For its instant trip, each pole of a breaker has an electromagnet with a single turn: a straight brass conductor. The fixed half of the magnetic path is needed. Sizes in mm: y from the breaker's centre (load end negative), z from its back.
- At 1,250 A, within 20%, it must pull in a steel armature.
- Conductor: 8.4 wide and 2 thick, underside at z 5, held by a 2 mm rivet at y −36.5.
- The case floor is at z 3. A rib of the case ends at y −40.6, and a hinge bracket begins at y −31.
- The armature is a plate over the conductor, y −40.5 to −32.6, its underside level at z 13.3 when at rest. It turns 17° about a hinge at y −28, z 19.5. Pulled in, its underside passes z 10.4 at y −36.5, lower toward the load end; there the yoke must stop it.
- Ambient −35 to 70 °C.
- Yearly quantity: 600,000.

A U of soft steel round the conductor leads the flux up to the armature on both sides. DC01 magnetises easily and loses most of it when the current stops, so the armature lets go. It is stamped and bent from 2 mm sheet, which just fills the space under the conductor, and zinc plated against rust.

The inside is 10.4 mm wide with 1 mm bend radii. That leaves a flat floor of 8.4 mm, so the conductor lies fully on it.

The tops of the legs slope by 17°, from z 9.2 to 12.1, to match the armature when it is pulled in. Level tops would meet it at one end only and leave a wedge of air.

At rest the gaps average about 3 mm each. At 1,250 A they hold 4π×10⁻⁷ × 1,250/0.006 = 0.26 T. Beside the rivet hole, where 7.4 of the 9.5 mm length remains, that is about 0.34 T from the tops of the legs alone. But the gaps are wider than the 2 mm legs, so flux also arcs across from the legs' sides. For each mm of length, the top counts for 2/3 = 0.67 and 5 mm of each side for about 2/π × ln(1 + π × 5/(2 × 3)) = 0.82, in all 3.5 times the top's share. That makes about 1.2 T, and 1.7 T at the crests of the alternating current, where DC01 begins to saturate. So the pull-in current must be measured on samples, with the armature's spring in place, before the yoke is released.

CAD program (CadQuery, mm):

```python
"""Yoke."""

import cadquery as cq
from math import cos, radians, sin, tan

FLOOR = 3
PLAY = 0.1
BEND_R = 1
YOKE_T, YOKE_X, YOKE_Y, CORE_Y = 2, 5.2, (-40.5, -31), -36.5
HINGE = (-28, 19.5)
PULL_IN = 17
ARMATURE_Z = 13.3
RIVET_D = 2


def turned(p, angle, about=(0, 0)):
    y, z, a = p[0] - about[0], p[1] - about[1], radians(angle)
    return about[0] + y * cos(a) - z * sin(a), about[1] + y * sin(a) + z * cos(a)


def pole_face(y):
    p = turned((CORE_Y, ARMATURE_Z), PULL_IN, HINGE)
    return y, p[1] + (y - p[0]) * tan(radians(PULL_IN))


# Side outline with sloping pole faces, rounded at the tips and the outer bends
yoke = (
    cq.Workplane("YZ")
    .polyline([(YOKE_Y[0], FLOOR), pole_face(YOKE_Y[0]), pole_face(YOKE_Y[1]), (YOKE_Y[1], FLOOR)])
    .close()
    .extrude(YOKE_X + YOKE_T, both=True)
    .faces(">Z")
    .edges("|X")
    .fillet(0.5)
    .faces("<Z")
    .edges("|Y")
    .fillet(BEND_R + YOKE_T)
)

# Space between the legs
channel = (
    cq.Workplane("XY", origin=(0, YOKE_Y[0], FLOOR + YOKE_T))
    .box(2 * YOKE_X, YOKE_Y[1] - YOKE_Y[0], ARMATURE_Z, centered=(True, False, False))
    .faces("<Z")
    .edges("|Y")
    .fillet(BEND_R)
)

# Rivet hole
rivet_hole = cq.Workplane("XY", origin=(0, CORE_Y, 0)).circle((RIVET_D + PLAY) / 2).extrude(ARMATURE_Z)

result = yoke.cut(channel).cut(rivet_hole)
```
